Please design the piece that carries a small robot's head on its neck servo. Datum: centre of the servo horn's face, z up.

The horn is a 20 mm disc with a centring boss 6.3 across and 1.1 high, and M2 threads on a 14 mm circle. The front of the head has two screw bosses whose ends are 8 mm ahead of the axis, at x ±9.6 and z 20.2; they are screwed from behind, with 2.2 mm tapping screws. The back of the head seats 8 mm behind the axis, with one M2.5 screw coming from behind at x 0, z 20.2.

Up to z 12 everything must fit a 21 mm bore; above z 16 there's 32 mm across. A circuit board hangs 7 to 8.5 mm ahead of the axis from z 25 up. In a tumble the head is pushed back with 27 N at z 47. 600 a year.

The two halves of the head seat on opposite sides of the axis, 16 mm apart, so a U of 1.6 mm aluminium reaches both. It is laser-cut and folded; at 600 a year a die isn't worth it. The masts are only 12.8 mm apart inside, so they are formed over a mandrel. The base is clamped to it meanwhile, as the bends start 1.6 mm from the centring hole and could draw it oval.

The front mast ends in a 26 mm cross bar for the two bosses, and its top at 23.8 mm stays under the board. The rear mast holds a clinch nut. Both are 13 mm wide to pass the neck. The base widens to 20 mm round two M2 screws, and a 6.4 mm hole centres it on the horn.

The weak place is that base. The push gives 27 x 47 = 1,270 N mm, half of it from each mast, and only 9 mm of metal is left between the holes. In 1.2 mm sheet that would be about 290 MPa, over the yield of roughly 190 by about half. In 1.6 mm it is 635 / (9 x 1.6² / 6) = 165 MPa, which is 13% below the yield. The screw heads help, but a harder tumble may bend it, so this has to be tested.

The model, in OpenSCAD:

```openscad
// Neck bracket. A U on the horn: the face is screwed to the front mast's cross bar, and the back of the head to the rear mast.

$fn = 96;

DISC_D = 20;
DISC_PCD = 14;
SHEET = 1.6;  // in 1.2 a push on the head would bend the base
KNUCKLE = 2 * SHEET;  // outside radius of every bend
NOTCH_D = 6.4;
CORNER_R = 1.5;
M2_CLEAR = 2.4;
CLINCH_HOLE = 4.2;
M2_FIT = 2.2;  // ISO 273 fine: the one hole of each pattern that locates a bracket on a horn or a servo
MAST_Y = 8;
MAST_W = 13;
MAST_H = 25;
MAST_BAR = [26, 7.2];
MAST_EAR = 3;
MAST_SCREW_X = 9.6;
MAST_SCREW_Z = 20.2;

root = MAST_Y - KNUCKLE;
eps = 0.01;

function arc(centre, r, from, to, steps = 24) =
    [for (i = [0:steps]) let (a = from + (to - from) * i / steps) centre + r * [cos(a), sin(a)]];

// Stands a sketch of the bracket's x and z at y; it extrudes towards -y.
module across(y) {
    translate([0, y, 0]) rotate([90, 0, 0]) children();
}

// Section of the bent sheet, in y and z.
module bent() {
    front = [-root, KNUCKLE];
    back = [root, KNUCKLE];
    polygon(concat(
        [[-MAST_Y, MAST_SCREW_Z]],
        arc(front, KNUCKLE, 180, 270),
        arc(back, KNUCKLE, 270, 360),
        [[MAST_Y, MAST_H], [MAST_Y - SHEET, MAST_H]],
        arc(back, KNUCKLE - SHEET, 360, 270),
        arc(front, KNUCKLE - SHEET, 270, 180),
        [[SHEET - MAST_Y, MAST_SCREW_Z]]
    ));
}

// Outline of the U from the front, with its top corners rounded.
module outline() {
    hull() {
        for (s = [-1, 1])
            translate([s * (MAST_W / 2 - CORNER_R), MAST_H - CORNER_R]) circle(CORNER_R);
        translate([-MAST_W / 2, -1]) square([MAST_W, 1]);
    }
}

// The base with its ears: only the outer corners are rounded.
module base() {
    half = [[MAST_W / 2, -root], [DISC_D / 2, -MAST_EAR], [DISC_D / 2, MAST_EAR], [MAST_W / 2, root]];
    hull() {
        offset(r = CORNER_R) offset(delta = -CORNER_R)
            polygon(concat(half, [for (p = half) -p]));
        square([MAST_W, 2 * root], center = true);
    }
}

module bar() {
    translate([0, MAST_SCREW_Z])
        offset(r = CORNER_R)
            square([MAST_BAR[0] - 2 * CORNER_R, MAST_BAR[1] - 2 * CORNER_R], center = true);
}

difference() {
    union() {
        intersection() {
            rotate([90, 0, 90])
                linear_extrude(MAST_W + 2, center = true) bent();
            across(MAST_Y + 1)
                linear_extrude(2 * MAST_Y + 2) outline();
        }
        linear_extrude(SHEET) base();
        across(SHEET - MAST_Y)
            linear_extrude(SHEET) bar();
    }

    // horn: the first hole locates, and the other is free
    translate([0, 0, -eps])
        linear_extrude(SHEET + 2 * eps) {
            circle(d = NOTCH_D);
            translate([-DISC_PCD / 2, 0]) circle(d = M2_FIT);
            translate([DISC_PCD / 2, 0]) circle(d = M2_CLEAR);
        }

    // front mast's cross bar
    across(SHEET - MAST_Y + eps)
        linear_extrude(SHEET + 2 * eps)
            for (s = [-1, 1])
                translate([s * MAST_SCREW_X, MAST_SCREW_Z]) circle(d = M2_CLEAR);

    // rear mast
    across(MAST_Y + eps)
        linear_extrude(SHEET + 2 * eps)
            translate([0, MAST_SCREW_Z]) circle(d = CLINCH_HOLE);
}
```
